Two plastic covers meet in a seam on a robot's arm, and on each flank one lug inside holds the lower edges of both to the metal frame, against a hand that leans on them with 100 N. Taken from the line where the covers' inner face meets the frame's flat rim, the frame has two M4 threads 13 mm inward and 20 mm apart, and the covers have a 5 mm hole each, 20 mm up and 20 mm apart; their inner face leans inward by 2.4°. Nobody can reach behind the lug once the covers are on, and 800 are needed a year.

The lug has to carry its own threads, since no nut can be held behind it. That sets the sheet: in 4 mm S235 an M4 screw has nearly six turns, without nuts or inserts.

It is cut by laser and bent once, not to a right angle but to the covers' lean of 2.4°, so that the screws pull the plastic flat against steel and do not warp it. The holes are drilled and tapped after bending, which keeps them true to the bend.

The foot is 20 mm long, enough for a screw 13 mm in. The upright is 28 mm high and 34 mm wide, which leaves 7 mm beside each thread's axis. At 100 N, 20 mm up, the bend sees at most 2000 / (34 × 4² / 6) = 22 MPa.

The part in FreeCAD (millimetres):

```python
"""Cover lug."""

import math
import FreeCAD as App
import Part
from FreeCAD import Vector

UP = Vector(0, 0, 1)
CLEARANCE = {3: 3.4, 4: 4.5, 5: 5.5, 6: 6.6}


def tan(degrees):
    return math.tan(math.radians(degrees))


COVER_LEAN = 2.4
LUG_HALF = 17
LUG_T = 4
LUG_FOOT = 20
LUG_H = 28
LUG_FOOT_SCREW = 13
SIDE_SCREW_Z = 20
SIDE_SCREW_PITCH = 20
LUG_OUT = Vector(math.cos(math.radians(COVER_LEAN)), 0, math.sin(math.radians(COVER_LEAN)))


def drill(piece, at, out, d, depth):
    """Takes these through holes out of the piece; at: their mouths, out: the way out of them."""
    tools = [Part.makeCylinder(d / 2, depth + 0.4, p + out * 0.2, out * -1) for p in at]
    return piece.cut(tools)


def angle_section(foot, height, t, lean=0):
    """A sheet bent up at an inner radius of its thickness; the outer faces meet at the origin, and the foot runs toward -x."""
    top = Vector(-height * tan(lean), 0, height)
    across = Vector(-math.cos(math.radians(lean)), 0, -math.sin(math.radians(lean))) * t
    centre = Vector(-2 * t * tan(45 + lean / 2), 0, 2 * t)

    def bend(radius):
        """Start, middle and end of the bend, from the foot to the upright."""
        angles = [math.radians(a) for a in (-90, (lean - 90) / 2, lean)]
        return [centre + Vector(math.cos(a), 0, math.sin(a)) * radius for a in angles]

    outer = bend(2 * t)
    inner = bend(t)
    heel = Vector(-foot, 0, 0)
    heel_top = Vector(-foot, 0, t)
    edges = [
        Part.LineSegment(heel, outer[0]),
        Part.Arc(*outer),
        Part.LineSegment(outer[2], top),
        Part.LineSegment(top, top + across),
        Part.LineSegment(top + across, inner[2]),
        Part.Arc(inner[2], inner[1], inner[0]),
        Part.LineSegment(inner[0], heel_top),
        Part.LineSegment(heel_top, heel),
    ]
    return Part.Face(Part.Wire([e.toShape() for e in edges]))


section = angle_section(LUG_FOOT, LUG_H, LUG_T, COVER_LEAN)
section.translate(Vector(0, -LUG_HALF, 0))
lug = section.extrude(Vector(0, 2 * LUG_HALF, 0))

foot = [Vector(-LUG_FOOT_SCREW, k * SIDE_SCREW_PITCH / 2, LUG_T) for k in (1, -1)]
cover = [Vector(-SIDE_SCREW_Z * tan(COVER_LEAN), k * SIDE_SCREW_PITCH / 2, SIDE_SCREW_Z) for k in (1, -1)]
lug = drill(lug, foot, UP, CLEARANCE[4], LUG_T)
lug = drill(lug, cover, LUG_OUT, 4, LUG_T)

result = lug
Part.show(result)
```
